The fixed half of a small outrunner motor needs its base: it holds the stator and both bearings, and bolts to a quadcopter's arm. 40,000 a year.

Heights are from the arm's face. Four M3 screws come up through the arm, 16 mm apart on one axis and 19 mm on the other, and reach 3.5 mm above its face. The stator has an 11 mm bore and sits from 7 to 19 mm; its windings hang down to 4.9 mm. Two 4 x 9 x 4 mm bearings carry a 4 mm shaft. Its shoulder rests on the upper inner ring at 19 mm, and a clip and washer sit just below 0, under the lower one. The spinning bell is 27.8 mm across and ends at 5.5 mm.

Three 1.8 mm leads leave at 45 degrees between the screw axes, along the arm's face. The propeller pulls up with 9 N and twists with up to 0.15 N m. The windings need cooling air.

Both bearings and the stator must share one axis, so I turn all three seats on one piece of 6061-T6, which also carries heat from the windings into the air.

A central tube, 10.96 mm outside for a bonded stator, has a 12 mm step at 7 mm for it to stand on. Between the bearings an 8 mm bore leaves shoulders. The propeller's pull pushes the lower bearing up against its shoulder, so no glue carries thrust. The upper seat is 8.99 mm, a light press. The lower is 9.03 mm, so that bearing slides in and is bonded, and no pressing force goes through its balls.

The floor is 3.5 mm thick, the full reach of the screws, and is tapped M3. Four 6 mm wide notches are milled under it between the screws, each opening up through the floor. One lets the leads out and all admit air. The rim stops at 5 mm, 0.5 mm under the bell.

The part in FreeCAD (millimetres):

```python
"""Motor base."""

import FreeCAD as App
import Part
from FreeCAD import Vector

MOTOR_SCREWS = [(8, 0), (0, 9.5), (-8, 0), (0, -9.5)]  # the 16 x 19 cross of a 2212 motor
MOTOR_CLOCK = 45
MOTOR_D = 27.8
BASE_FLOOR, BASE_H, BASE_WALL = 3.5, 5, 1.2
NOTCH_W, NOTCH_H, NOTCH_X, NOTCH_R = 6, 2.6, 7.5, 2.1
BASE_VENT_L = 5
TUBE_D, TUBE_STEP_D, TUBE_BORE = 11, 12, 8
BEARING_D = 9
BEARING_W = 4
BEARING_GRIP, BEARING_PLAY = 0.01, 0.03  # the upper bearing is pressed into its seat, and the lower one bonded
STACK_Z = 7
STACK_H = 12
STACK_TOP = STACK_Z + STACK_H
BOND = 0.04

ORIGIN, AXIS = Vector(0, 0, 0), Vector(0, 0, 1)


def base_profile():
    """Radius and height, round the section."""
    r, seat, slip, bore = MOTOR_D / 2, (BEARING_D - BEARING_GRIP) / 2, (BEARING_D + BEARING_PLAY) / 2, TUBE_BORE / 2
    outside = [(slip + 0.3, 0), (r - 0.4, 0), (r, 0.4), (r, BASE_H), (r - BASE_WALL, BASE_H), (r - BASE_WALL, BASE_FLOOR), (TUBE_STEP_D / 2, BASE_FLOOR), (TUBE_STEP_D / 2, STACK_Z)]
    tube_top = [((TUBE_D - BOND) / 2, STACK_Z), ((TUBE_D - BOND) / 2, STACK_TOP - 0.3), (TUBE_D / 2 - 0.3, STACK_TOP), (seat + 0.3, STACK_TOP), (seat, STACK_TOP - 0.3)]
    return outside + tube_top + [(seat, STACK_TOP - BEARING_W), (bore, STACK_TOP - BEARING_W), (bore, BEARING_W), (slip, BEARING_W), (slip, 0.3)]


points = [Vector(r, 0, z) for r, z in base_profile()]
section = Part.Face(Part.makePolygon(points + points[:1]))
section.rotate(ORIGIN, AXIS, MOTOR_CLOCK)  # the seam of the revolve falls in a notch
base = section.revolve(ORIGIN, AXIS, 360)

vent = Part.makeBox(BASE_VENT_L, NOTCH_W, BASE_FLOOR, Vector(NOTCH_X, -NOTCH_W / 2, 0))
vent = vent.makeFillet(NOTCH_R, [e for e in vent.Edges if e.BoundBox.ZLength > BASE_FLOOR / 2])
# the notch runs from the vent's rounded inner end out through the rim
notch = Part.makeBox(MOTOR_D / 2, NOTCH_W, NOTCH_H, Vector(NOTCH_X + NOTCH_R, -NOTCH_W / 2, 0))
for i in range(4):
    angle = MOTOR_CLOCK + 90 * i
    base = base.cut(vent.rotated(ORIGIN, AXIS, angle))
    base = base.cut(notch.rotated(ORIGIN, AXIS, angle))

for x, y in MOTOR_SCREWS:
    base = base.cut(Part.makeCylinder(3 / 2, BASE_FLOOR, Vector(x, y, 0)))  # tapped M3

result = base.removeSplitter()
Part.show(result)
```
